Two of these form the top and bottom of the frame in a van's large side door, which swings up on hinges. They fit between two upright aluminium stiles of 30 x 30 mm tube whose facing sides are 1,689 mm apart. From the rear end, two upright ribs meet each one at 573 and 1,153 mm. The upper one also carries four hinge straps, 40 mm wide, centred at 138, 605, 1,085 and 1,555 mm. A lock striker sits on the lower one at 863 mm. The door's plastic skin is bonded to the outer faces. An officer may pull with 200 N at the middle of the lower one. At two in each van, 120 are wanted yearly.

Weight counts in a door that is lifted, so I look for the lightest tube that carries the pull. Taken as a beam between the stiles, without help from ribs or skin, it sees 200 x 1,689 / 4 = 84 N m. A 30 x 30 x 2 tube has a section modulus of about 1,960 mm³, so the stress is 43 MPa. 6063-T6 takes that even beside welds.

The 30 mm square also matches the stiles, so the frame is flush inside and out. Its flat sides suit everything that joins it: the adhesive outside, the ribs between, and the straps and striker, which are welded on.

The tube is sawn square to 1,689 mm. It has no holes, so the same piece serves top and bottom, and weighs about 1 kg.

CAD program (build123d, mm):

```python
"""Door rail."""

import math
from functools import cache
from build123d import *

DOOR_REAR = -1159
DOOR_FRONT = 698
TUBE = 40
SLIM = 30
DOOR_GAP = 34
STILE_Y = (DOOR_REAR + TUBE / 2 + DOOR_GAP + SLIM / 2, DOOR_FRONT - TUBE / 2 - DOOR_GAP - SLIM / 2)
CUT = Mode.SUBTRACT


def side_view(x=0):
    """Sketch plane (y, z) that faces +x."""
    return Plane.YZ.offset(x)


def corner(before, at, after, radius):
    """Where a radius leaves the two edges of a corner, and the cosine of half the turn."""
    a, b = (before - at).normalized(), (after - at).normalized()
    half = math.radians(180 - a.get_angle(b)) / 2
    return at + a * radius * math.tan(half), at + b * radius * math.tan(half), math.cos(half)


def outline(points, plane=Plane.XY):
    """A sketch through corners (u, v) or (u, v, radius)."""
    spots, runs = [Vector(p[0], p[1]) for p in points], []
    for k, p in enumerate(points):
        if len(p) > 2 and p[2]:
            a, b, c = corner(spots[k - 1], spots[k], spots[(k + 1) % len(spots)], p[2])
            runs.append((a, ((a + b) / 2 + spots[k] * c) / (1 + c), b))
        else:
            runs.append((spots[k],))
    edges = [Edge.make_three_point_arc(*run) for run in runs if len(run) == 3]
    edges += [Edge.make_line(a[-1], b[0]) for a, b in zip(runs, runs[1:] + runs[:1]) if (a[-1] - b[0]).length > 1e-5]
    return Face(Wire(edges)).transform_shape(plane.reverse_transform)


def oblong(us, vs, r=0):
    return [(us[0], vs[0], r), (us[1], vs[0], r), (us[1], vs[1], r), (us[0], vs[1], r)]


def centred(u, v, w, h, r=0):
    return oblong((u - w / 2, u + w / 2), (v - h / 2, v + h / 2), r)


def slab(points, plane, amount, mode=Mode.ADD):
    extrude(outline(points, plane), amount=amount, dir=plane.z_dir, mode=mode)


def box_tube(w, h, wall, length, r=0):
    """Rectangular tube along x about the origin, w along y."""
    slab(centred(0, 0, w, h, r), side_view(-length / 2), length)
    slab(centred(0, 0, w - 2 * wall, h - 2 * wall, max(r - wall, 0)), side_view(-length / 2), length, CUT)


def plain_tube(w, h, wall, length, r=0):
    with BuildPart() as tube:
        box_tube(w, h, wall, length, r)
    return tube.part


@cache
def make_door_rail():
    return plain_tube(SLIM, SLIM, 2, STILE_Y[1] - STILE_Y[0] - SLIM)


result = make_door_rail()
```
